On a robot arm's elbow sits a three-cornered lever that passes the attitude of one levelling rod to another. Datum: the elbow axis, x forward, y up; z outward from the arm's middle plane.

- Elbow: two taper roller bearings, 60 x 95 x 23, with inner shoulders at z = 235 and 305. A shaft seal of 100 x 10 starts at z = 200; a 100 mm cap closes the outer end.
- Rear rod pin at x = -417, y = 169. Its boss face is at z = 353 and looks outward.
- Front rod pin at x = 345, y = 289. Its boss face is at z = 211 and looks inward.
- Both pins have a 40 mm shank, 42 mm long, drawn in by an M8 screw from behind.
- Rod forces, 28 mm beyond the boss faces: up to 8 kN front, 6 kN rear, in either direction.
- The arm carries its weight. Hosed down; 500 a year.

The lever rides on a moving arm, so I want it light: A356, sand-cast, since the two pins lie in planes 142 mm apart and a flat plate cannot join them. The casting cranks outward toward the rear pin and inward toward the front one.

The hub is 155 mm long. Its two bearings sit 70 mm apart between shoulders and take the tilting that the offset rods cause. Seats for seal and cap are bored in line with them. Outside, the hub tapers both ways from the body. With one taper over its whole length, it would widen by 1.9 mm a side from the body at z = 268 to the raw end at z = 197 and lock in the sand. So this length narrows toward the arm, from 132.7 mm across just under the fillet at the body to 129.6 mm at the faced end, which leaves 14.8 mm of wall round the seal.

Between hub and pins the body is hollowed by three pockets, open toward the arm. Ribs remain between them, and the skin is 13 mm at the rear pocket and 12 mm at the front one, where it slopes.

The front pin is the worst case. Its 8 kN acts 28 mm outside the boss and presses the mouth of the 40 mm bore with about 38 MPa over 42 mm of length, which cast aluminium bears. Bores and boss faces are machined, the rest is painted.

CAD program (FreeCAD, mm):

```python
"""Link."""

import math
import FreeCAD as App
import Part
from FreeCAD import Vector

LEVEL_ARM, LEVEL_REAR, LEVEL_FRONT = 450, 158, 40  # short sides of the two levelling parallelograms
LOWER_ROD_Z = 381
UPPER_ROD_Z = 183
DRAFT = 1.5
STOCK = 3  # left on a casting wherever it is machined
LEAD = 1  # lead-in chamfer of seats and shafts
SNUG = 0.02
CLEAR = {3: 3.4, 4: 4.5, 5: 5.5, 6: 6.6, 8: 9, 10: 11, 12: 13.5, 14: 15.5, 16: 17.5, 20: 22, 24: 26}
Z = Vector(0, 0, 1)


def polar(r, angle, z=0):
    return Vector(r * math.cos(math.radians(angle)), r * math.sin(math.radians(angle)), z)


def on(at, up, shape):
    return shape.transformed(App.Placement(at, App.Rotation(Z, up)).toMatrix())


def belt(circles, z=0, inset=0):
    """The outline drawn anticlockwise round circles (x, y, r); a negative r is an inside corner."""
    rounds = [(Vector(x, y, z), r - inset) for x, y, r in circles]
    normals = []
    for (a, ra), (b, rb) in zip(rounds, rounds[1:] + rounds[:1]):
        normals.append(math.degrees(math.atan2(b.y - a.y, b.x - a.x) - math.acos((ra - rb) / (b - a).Length)))
    edges = []
    for k, (centre, r) in enumerate(rounds):
        first, last = normals[k - 1], normals[k]
        sweep = (last - first) % 360 - 360 * (r < 0)
        edges.append(Part.Arc(*[centre + polar(r, first + sweep * f) for f in (0, 0.5, 1)]).toShape())
        onward, r_onward = rounds[(k + 1) % len(rounds)]
        edges.append(Part.makeLine(centre + polar(r, last), onward + polar(r_onward, last)))
    return Part.Wire(edges)


def slab(circles, z0, z1, edge=0, inset=0, draft=DRAFT):
    """A belt's outline, or one circle, drawn from z0 to z1 with draft; edge rounds its far rim."""
    high = abs(z1 - z0)
    narrowed = inset + high * math.tan(math.radians(draft))
    if len(circles) == 1:
        x, y, r = circles[0]
        shape = Part.makeCone(r - inset, r - narrowed, high, Vector(x, y, z0), Vector(0, 0, z1 - z0))
    else:
        shape = Part.makeLoft([belt(circles, z0, inset), belt(circles, z1, narrowed)], True, True)
    if edge:
        shape = shape.makeFillet(edge, [e for e in shape.Edges if abs(e.CenterOfMass.z - z1) < 1e-4])
    return shape


def spun(points):
    """The outline (r, z) turned about z."""
    outline = Part.makePolygon([Vector(r, 0, z) for r, z in points + points[:1]])
    return Part.Face(outline).revolve(Vector(0, 0, 0), Z, 360)


def band(circles, reach=700):
    """A plan outline (x, z, r), drawn along y."""
    face = Part.Face(belt(circles))
    face.rotate(Vector(0, 0, 0), Vector(1, 0, 0), 90)
    face.translate(Vector(0, -reach, 0))
    return face.extrude(Vector(0, 2 * reach, 0))


def blend(casting, shape, r):
    """Adds a shape to the casting, with a fillet where the two meet."""
    old = Part.Compound(casting.Edges + shape.Edges)
    joined = casting.fuse(shape).removeSplitter()

    def is_seam(e):
        middle = Part.Vertex(e.valueAt((e.FirstParameter + e.LastParameter) / 2))
        return middle.distToShape(shape)[0] < 0.01 < middle.distToShape(old)[0]

    return joined.makeFillet(r, [e for e in joined.Edges if is_seam(e)])


def spot(at, up, d):
    """A faced ring, out to d"""
    return Part.makeCylinder(d / 2, STOCK + 1, at, up)


def seat(at, up, d, deep, lead=LEAD):
    """A bore, opened from a cored hole"""
    r = d / 2
    mouth = [(r + lead, 0)] if lead else []
    return on(at, up, spun([(0, 0)] + mouth + [(r, -lead), (r, -deep), (0, -deep)]))


def sunk_hole(at, up, d, deep, sink):
    """A drilled hole with a countersink"""
    r = d / 2
    return on(at, up, spun([(0, 1), (sink / 2, 1), (sink / 2, 0), (r, r - sink / 2), (r, -deep), (0, -deep - 0.6 * r)]))


REAR_PIVOT, FRONT_PIVOT = polar(LEVEL_ARM, LEVEL_REAR), polar(LEVEL_ARM, LEVEL_FRONT)
EYE_WIDE = 44
EYE_GAP = 6
EYE_OFF = EYE_WIDE / 2 + EYE_GAP
PIN_SHANK, PIN_DEEP, PIN_SCREW = 40, 42, 52  # a screw from behind draws each pivot pin's collar against its boss
CAGE_ROOM = 5  # behind the cup of each taper roller bearing
LINK_IN, LINK_OUT, LINK_SHOULDERS = 200, 355, (235, 305)


def pin_core(at, up):
    return on(at, up, slab([(0, 0, PIN_SHANK / 2 - STOCK)], STOCK + 1, 6 - PIN_DEEP, 6, draft=4))


def pin_pocket(at, up, deep):
    """The way to a pivot pin's screw"""
    return on(at, up, slab([(0, 0, 18)], -deep, -PIN_SCREW, 3))


def pin_seat(at, up, boss):
    return [
        spot(at, up, boss),  # pivot boss
        seat(at, up, PIN_SHANK, PIN_DEEP + 2),  # pivot pin seat
        sunk_hole(at - up * PIN_SCREW, -up, CLEAR[8], PIN_SCREW - PIN_DEEP, 17.9),  # pivot pin screw
    ]


REAR_BOSS = LOWER_ROD_Z - EYE_OFF
FRONT_BOSS = UPPER_ROD_Z + EYE_OFF
LINK_SIDE = [(0, 0, 62), (FRONT_PIVOT.x, FRONT_PIVOT.y, 42), (REAR_PIVOT.x, REAR_PIVOT.y, 44)]
LINK_TILT, LINK_WALL = 9, 13  # the creases stand square to the top edge
LINK_PLAN = [(460, 247, 5), (372, 302, -50), (105, 291, 60), (-125, 291, 60), (-370, 372, -50), (-460, 317, 5),
             (-460, 290, 5), (-130, 328, 60), (90, 218, -50), (345, 264, 50), (460, 219, 5)]
LINK_POCKETS = [[(-352, 178, 12), (-345, 118, 12), (-146, 32, 12), (-174, 208, 12)],
                [(-108, 16, 12), (0, 0, -84), (98, 46, 12), (66, 246, 12), (-136, 214, 12)],
                [(134, 78, 12), (288, 214, 12), (276, 278, 12), (104, 252, 12)]]
LINK_CUTS = [
    spot(Z * LINK_OUT, Z, 136),  # hub
    seat(Z * LINK_OUT, Z, 100, 10),  # cap seat
    seat(Z * (LINK_OUT - 10), Z, 95 - SNUG, LINK_OUT - 10 - LINK_SHOULDERS[1]),  # outer bearing seat
    spot(Z * LINK_IN, -Z, 140),  # hub
    seat(Z * LINK_IN, -Z, 100, 11),  # seal seat
    seat(Z * (LINK_IN + 11), -Z, 95 - SNUG, LINK_SHOULDERS[0] - LINK_IN - 11),  # inner bearing seat
    *[seat(Z * z, Z * side, 87, CAGE_ROOM, 0) for z, side in zip(LINK_SHOULDERS, (-1, 1))],  # room for the cage
    *pin_seat(REAR_PIVOT + Z * REAR_BOSS, Z, 80),
    *pin_seat(FRONT_PIVOT + Z * FRONT_BOSS, -Z, 106),
]


def faces_up(face):
    u0, u1, v0, v1 = face.ParameterRange
    return face.normalAt((u0 + u1) / 2, (v0 + v1) / 2).z > 0.5


def link_skin():
    plan = band(LINK_PLAN).rotated(Vector(0, 0, 0), Z, LINK_TILT)
    skin = slab(LINK_SIDE, FRONT_BOSS, LINK_OUT + 10).common(plan)
    outer = [e for f in skin.Faces if faces_up(f) for e in f.Edges]
    skin = skin.makeFillet(9, [e for e in skin.Edges if sum(e.isSame(o) for o in outer) == 1])
    for pocket in LINK_POCKETS:
        skin = skin.cut(slab(pocket, LINK_IN, LINK_OUT + 10).common(plan.translated(Vector(0, 0, -LINK_WALL - 3))))
    for pocket in LINK_POCKETS[::2]:
        skin = skin.cut(slab(pocket, LINK_IN, LINK_OUT + 10, inset=2).cut(plan.translated(Vector(0, 0, -3))))
    skin = skin.cut(slab([(-52, 178, 19), (12, 188, 19)], LINK_OUT - 2, LINK_OUT - 11, 3, draft=10))
    skin = blend(skin, slab([(0, 0, 68)], LINK_IN - STOCK, LINK_OUT + STOCK), 6)
    # below the body the hub narrows toward the arm, so that the pattern can be drawn
    skin = skin.cut(spun([(66.4, 261), (64.7, LINK_IN - STOCK - 1), (72, LINK_IN - STOCK - 1), (72, 261)]))
    skin = blend(skin, slab([(REAR_PIVOT.x, REAR_PIVOT.y, 37)], REAR_BOSS - 45, REAR_BOSS + STOCK), 12)
    skin = blend(skin, slab([(FRONT_PIVOT.x, FRONT_PIVOT.y, 50)], FRONT_BOSS - STOCK, FRONT_BOSS + 52, 10), 3)
    for core in (pin_core(REAR_PIVOT + Z * REAR_BOSS, Z), pin_pocket(REAR_PIVOT + Z * REAR_BOSS, Z, 80),
                 pin_core(FRONT_PIVOT + Z * FRONT_BOSS, -Z)):
        skin = skin.cut(core)
    return skin


def link_core():
    return Part.makeCylinder(41, LINK_OUT - LINK_IN + 90, Z * (LINK_IN - 45))


link = link_skin().cut(link_core())
for metal in LINK_CUTS:
    link = link.cut(metal)

result = link
Part.show(result)
```
